The floor and front of a shopping cart's basket are formed by wires running lengthwise. This part is the outermost on the right and fills a strip about 28 mm wide.

Datum: x forwards from the rear castors' axes, y to the left of the cart's middle, z above the floor, in mm.

- Rear: it is welded under an 8 mm sill centred at x = 9, z = 490. The strip runs from y = -154 to -126 there. A hook of 6 mm wire from the next cart passes at y = -112 and needs 5 mm of clearance.
- Floor: it lies on 23 cross ribs, 27.5 mm apart from x = 54. Their tops rise forwards at 4° from z = 481 at x = 0.
- Front: it is welded behind three belts and a rim. Their rear faces go from x = 689 at z = 574 to x = 694 at z = 856, the rim's centre. The strip has moved in to y = -140 to -115.
- Load: 50 N from a hard object between two supports.
- No cut end may face the next cart.
- 20,000 a year.

Two separate wires would leave two cut ends at the sill, just where the next cart comes in. I join them there into a hairpin, so one piece gives two lines of the mesh and its only ends are up at the rim.

The loop lies under the sill and is welded to it. Its nearer leg keeps 9 mm from the passing hook. From there both legs follow the ribs up the 4° floor and draw together from 28 to 25.5 mm. At x = 686 they turn up the front, leaning forwards by 1°, and end 2 mm above the rim's centre for a full weld.

The longest free length on the floor is 45 mm, from sill to first rib. A 50 N point load there gives 50 × 45 / 4 = 560 Nmm, or 90 MPa in 4 mm wire, so the ribs govern the floor's strength. The wire's own longest free length is up the front, where the belts and the rim are 94 mm apart: 50 × 94 / 4 = 1175 Nmm, or 187 MPa. Drawn C9D wire yields above 400 MPa, so it holds there too.

It is C9D wire, bent by machine with a 10 mm radius at all four corners, then resistance welded and zinc plated.

The model, in CadQuery:

```python
"""Floor wire 1. The axes run as in the brief, but the origin is at its x = 686, y = 0, z = 531, where the floor turns up the front."""

from math import cos, radians, sin, tan
import cadquery as cq

TUBE = 20
KNEE_Z = 472
LEAN = 16.5
MESH = 4
HEAVY = 8
WIRE_R = 10
OVERRUN = 2
FLOOR_Z, FLOOR_RISE, NOSE_X, NOSE_LEAN = 481, 4, 686, 1
RIM_NOSE_Z = 856
FLOOR_WIRES, NOSE_PITCH = 6, 25.5  # hairpins of two legs each
BACK_PITCH = 28


def slope(angle):
    return tan(radians(angle))


def spread(count, pitch):
    return [(i - (count - 1) / 2) * pitch for i in range(count)]


def back_x(z, ahead):
    """Ahead of the centre line of the cart's rear uprights, which lean back."""
    return (KNEE_Z - z) * slope(LEAN) + ahead / cos(radians(LEAN))


def floor_z(x, above):
    """Above the plane where the floor wires lie on the ribs."""
    return FLOOR_Z + x * slope(FLOOR_RISE) + above / cos(radians(FLOOR_RISE))


def nose_x(z, ahead):
    """Ahead of the centre line of the wires that rise up the nose."""
    return NOSE_X + (z - CHIN.z) * slope(NOSE_LEAN) + ahead


CHIN = cq.Vector(NOSE_X, 0, floor_z(NOSE_X, MESH / 2))
HOOP_AHEAD, SILL_Z = (TUBE + HEAVY) / 2, floor_z(TUBE / 2, MESH + HEAVY / 2)


def bent_line(points, radius=WIRE_R):
    edges, start = [], points[0]
    for before, corner, after in zip(points, points[1:], points[2:]):
        u, v = (before - corner).normalized(), (after - corner).normalized()
        half = u.getAngle(v) / 2
        bend_start = corner + u * (radius / tan(half))
        bend_mid = corner + (u + v).normalized() * (radius / sin(half) - radius)
        bend_end = corner + v * (radius / tan(half))
        edges.append(cq.Edge.makeLine(start, bend_start))
        edges.append(cq.Edge.makeThreePointArc(bend_start, bend_mid, bend_end))
        start = bend_end
    edges.append(cq.Edge.makeLine(start, points[-1]))
    return cq.Wire.assembleEdges(edges)


def floor_wire_points(n):
    """Hairpin n from the right: both legs run along the floor and up the nose."""
    loop, top = back_x(SILL_Z, HOOP_AHEAD), RIM_NOSE_Z + OVERRUN  # the loop lies under the sill
    right, left = ([(loop, k * BACK_PITCH, floor_z(loop, MESH / 2)), (NOSE_X, k * NOSE_PITCH, CHIN.z), (nose_x(top, 0), k * NOSE_PITCH, top)]
                   for k in spread(2 * FLOOR_WIRES, 1)[2 * n - 2:2 * n])
    return [cq.Vector(*p) - CHIN for p in right[::-1] + left]


n = 1
points = floor_wire_points(n)
d = MESH

result = (
    cq.Workplane(cq.Plane(origin=points[0], normal=points[1] - points[0]))
    .circle(d / 2)
    .sweep(bent_line(points))
)
```
